Two safety scanners must sit level between the side walls of a robot's frame. The walls are 3 mm sheet, 370 mm apart inside, and will be powder-coated. Each has a level ledge cut into its top edge, 205 mm long. The datum is midway between the walls at the ledges' front end and height; y runs rearward.

Each scanner has a 90 mm body through a 118 × 4 mm flange with four M4 holes on a 104 mm circle, and weighs 0.6 kg. One hangs head down at y = −12, its flange resting from above. The other stands head up at y = 140, also flange-down on top. Each wall has 5 mm holes at y = 28 and 166, 19 mm below the ledge.

Tilt matters most: the lower scan leaves through a narrow slit. Four packs of shims, 0 to 2 mm thick, lie under that scanner's flange at its screws and set its scan. It must drop in from above. Make 50 a year.

Level comes first, so the height must not depend on a bend. The part is one 3 mm sheet of 5052 whose flat top carries both scanners. Four ears, 8 mm long, reach out from that same flat and lie on the ledges. Errors in the folded legs therefore do not change the height at which it rests.

The legs fold down 32 mm and take the M4 wall screws in pressed-in nuts. They measure 369 mm across, which leaves 0.5 mm at each wall for two coats of powder and for the frame's weld distortion. Without it the bridge could jam above its ledges. The gap has a price: the wall screws draw each leg across it. At 19 mm below the ledge, 0.5 mm turns a leg by up to 1.5°, less what the wall gives, and that bends the flat and can tilt a scan. So the lower scan is set with its shims only after the wall screws are tight. The upper scanner has no shims. For its sake the gap at each wall screw must be filled with slotted shims, pushed down from above, before the screw is tightened; then the legs stay where they are and the flat is not bent.

The front scanner's flange reaches well ahead of the ledges, so the sheet runs out 75 mm in a lobe under it. Both seats are 90.6 mm holes, with nuts pressed in on the 104 mm circle. An 18 mm lip stiffens the rear edge. Two windows, 84 × 120 mm, lighten the sheet on either side of the scanners. It is laser-cut and bent, with one radius throughout.

The part in FreeCAD (millimetres):

```python
"""Lidar bridge. The brief's datum lies at y = -300, z = 0. BRIDGE_Z and the heights in BRIDGE_SCREWS count from the floor, 227 below the ledges."""

import math

import FreeCAD as App
import Part
from FreeCAD import Vector

LIDAR_Y = -312
PAN_T, BEND_R = 3, 3
PAN_X = 188
CLINCH = {4: (5.4, 7.9, 2, 0.9), 5: (6.4, 8.7, 2, 0.9), 8: (10.5, 12.7, 5.5, 1.4)}  # hole, body, height, shank
LIDAR_D = 90
LIDAR_FLANGE_D = 118
LIDAR_PCD = 104
DECK_LIDAR_Y = -160
LIDAR_SEAT_D = LIDAR_D + 0.6
BRIDGE_Z, BRIDGE_Y, BRIDGE_LEG, BRIDGE_LIP = 230, (-300, -95), 32, 18
BRIDGE_EAR, BRIDGE_RELIEF = 8, 3  # four ears lie on the ledges of the frame's side walls
BRIDGE_PLAY = 0.5  # between each leg and its wall: room for both powder coats and for the pull of the welds
BRIDGE_SCREWS, BRIDGE_WINDOW = [(-272, 208), (-134, 208)], (112, -195, 84, 120)


def both_sides(half):
    """A half outline on +x and its mirror image, as one run of points."""
    return [*half, *[(-x, y) for x, y in reversed(half)]]


def outline(points, radii=()):
    """A face through the points; radii: {index of a corner: its radius}."""
    corners = [Vector(x, y, 0) for x, y in points]
    count = len(corners)
    radii = {index % count: radius for index, radius in dict(radii).items()}
    runs = []  # start and end of each corner, and its arc if it is round
    for i, corner in enumerate(corners):
        if i not in radii:
            runs.append((corner, corner, None))
            continue
        radius = radii[i]
        back = (corners[i - 1] - corner).normalize()
        ahead = (corners[(i + 1) % count] - corner).normalize()
        half_angle = back.getAngle(ahead) / 2
        length = radius / math.tan(half_angle)
        start, end = corner + back * length, corner + ahead * length
        middle = corner + (back + ahead).normalize() * (radius / math.sin(half_angle) - radius)
        runs.append((start, end, Part.Arc(start, middle, end).toShape()))
    edges = []
    for i, (start, end, arc) in enumerate(runs):
        if arc:
            edges.append(arc)
        edges.append(Part.LineSegment(end, runs[(i + 1) % count][0]).toShape())
    return Part.Face(Part.Wire(edges))


def ring(diameter, count=4, start=45):
    angles = [math.radians(start + 360 * k / count) for k in range(count)]
    return [(diameter / 2 * math.cos(a), diameter / 2 * math.sin(a)) for a in angles]


def pierced(face, holes=(), windows=()):
    """A face with round holes (x, y, d) and rounded windows (x, y, width, height)."""
    tools = [Part.Face(Part.Wire(Part.makeCircle(d / 2, Vector(x, y, 0)))) for x, y, d in holes]
    for x, y, width, height in windows:
        corners = [(x - width / 2, y - height / 2), (x + width / 2, y - height / 2),
                   (x + width / 2, y + height / 2), (x - width / 2, y + height / 2)]
        tools.append(outline(corners, dict.fromkeys(range(4), 8)))
    return face.cut(tools).Faces[0]


def holes_at(places, diameter):
    return [(x, y, diameter) for x, y in places]


def flange(width, height, radius=4):
    return outline(both_sides([(width / 2, 0), (width / 2, height)]), {1: radius, 2: radius})


def fold(middle, turn, width, face):
    """A bend down from the edge at middle and the flange below it; turn: degrees about z from +y to the way out."""
    section = Part.Face(Part.makePolygon([
        Vector(width / 2, 0, 0), Vector(-width / 2, 0, 0), Vector(-width / 2, 0, PAN_T),
        Vector(width / 2, 0, PAN_T), Vector(width / 2, 0, 0)]))
    bend = section.revolve(Vector(0, 0, -BEND_R), Vector(-1, 0, 0), 90)
    wall = face.extrude(Vector(0, 0, PAN_T))
    wall.rotate(Vector(0, 0, 0), Vector(1, 0, 0), -90)
    wall.translate(Vector(0, BEND_R, -BEND_R))
    place = App.Placement(Vector(*middle, 0), App.Rotation(Vector(0, 0, 1), turn))
    return [shape.transformed(place.toMatrix()) for shape in (bend, wall)]


SETBACK = PAN_T + BEND_R
LIDAR_AXES = [(0, LIDAR_Y), (0, DECK_LIDAR_Y)]
LIDAR_SCREWS = [(x, axis_y + y) for _, axis_y in LIDAR_AXES for x, y in ring(LIDAR_PCD)]


def bridge_panel():
    x, (front, rear), lobe = PAN_X - PAN_T - BRIDGE_PLAY - SETBACK, BRIDGE_Y, LIDAR_FLANGE_D / 2 + 4
    ear_rear, ear_x, notch_x = rear - SETBACK - 4, PAN_X + 2, x - 2
    leg_front, leg_rear = front + BRIDGE_EAR + BRIDGE_RELIEF, ear_rear - BRIDGE_EAR - BRIDGE_RELIEF
    half = [(lobe - 15, LIDAR_Y - lobe), (lobe + 45, front), (ear_x, front), (ear_x, front + BRIDGE_EAR),
            (notch_x, front + BRIDGE_EAR), (notch_x, leg_front), (x, leg_front),
            (x, leg_rear), (notch_x, leg_rear), (notch_x, ear_rear - BRIDGE_EAR),
            (ear_x, ear_rear - BRIDGE_EAR), (ear_x, ear_rear), (x - 6, ear_rear), (x - 6, rear - SETBACK)]
    windows = [(way * BRIDGE_WINDOW[0], *BRIDGE_WINDOW[1:]) for way in (1, -1)]
    top = pierced(outline(both_sides(half), dict.fromkeys((0, 1, -2, -1), 20)),
                  holes_at(LIDAR_AXES, LIDAR_SEAT_D) + holes_at(LIDAR_SCREWS, CLINCH[4][0]), windows)
    middle, width = (leg_front + leg_rear) / 2, leg_rear - leg_front
    folds = fold((0, rear - SETBACK), 0, 2 * x - 12, flange(2 * x - 12, BRIDGE_LIP - SETBACK))
    for way in (1, -1):
        holes = [(way * (middle - y), BRIDGE_Z - SETBACK - z, CLINCH[4][0]) for y, z in BRIDGE_SCREWS]
        leg = pierced(flange(width, BRIDGE_LEG - SETBACK), holes)
        folds += fold((way * x, middle), -90 * way, width, leg)
    return top.extrude(Vector(0, 0, PAN_T)).multiFuse(folds).removeSplitter()


result = bridge_panel()
Part.show(result)
```
